- Closes each end of a small servo motor's magnet rotor, and offers metal that can be taken away to balance it.
- Shaft seat: 17 mm steel. The front ring fills the 2 mm between a 20 mm shaft collar and the rotor's sheets. Behind the sheets the seat runs on for 3.5 mm.
- Sheets: 24 mm outside. Magnets lie on them, 29 mm over their crowns, and a glass band is wound over those.
- The ring must stay under the band and must not lead magnetism from pole to pole.
- Correction wanted at each end: 0.8 g mm.
- Speed 3000 rpm; rotor up to 120 °C.
- One design for both ends; 20,000 a year.

The ring touches the ends of the magnets, so steel would short their field. 6061-T6 aluminium does not, and it drills cleanly. It is turned from bar.

The 2 mm thickness fills the gap at the collar. The outside is 28.4 mm: it covers most of the magnets' ends and stays 0.3 mm under their crowns, clear of the band.

The bore is 16.96 mm, a 0.04 mm press on the shaft. Aluminium outgrows steel by about 0.02 mm here at 120 °C, so half the grip is left. Cold, the hoop stress at the bore is about 130 MPa, well under the alloy's yield.

Between bore and rim there are 5.7 mm for balancing holes. A flat-bottomed 3 mm hole 1.5 mm deep takes 0.03 g; three side by side at 12 mm radius correct 1 g mm. They are sunk with an end mill, which leaves a floor of 0.5 mm; a common drill's point is 0.9 mm long and would come through the ring into the magnets. All edges have 0.3 mm chamfers, so the ring starts straight on the shaft from either side.

The part in FreeCAD (millimetres):

```python
"""Balancing ring 60."""

import FreeCAD as App
import Part
from FreeCAD import Vector

gap_r = 15  # radius of the stator's bore
air_gap, ring = 0.5, 2
seat = 17  # the shaft's diameter under the rotor's sheets
ring_grip = 0.04  # interference on the diameter
magnet_r = gap_r - air_gap


def half_section(points):
    """A closed (radius, z) outline, to revolve about z."""
    vertices = [Vector(r, 0, z) for r, z in points]
    return Part.Face(Part.makePolygon(vertices + vertices[:1]))


def ring_outline():
    bore, rim, c = (seat - ring_grip) / 2, magnet_r - 0.3, 0.3
    return [(bore + c, 0), (rim - c, 0), (rim, c), (rim, ring - c), (rim - c, ring), (bore + c, ring), (bore, ring - c), (bore, c)]


def make_balancing_ring():  # each rotor's own balancing holes are left out
    return half_section(ring_outline()).revolve(Vector(0, 0, 0), Vector(0, 0, 1), 360)


result = make_balancing_ring()
Part.show(result)
```
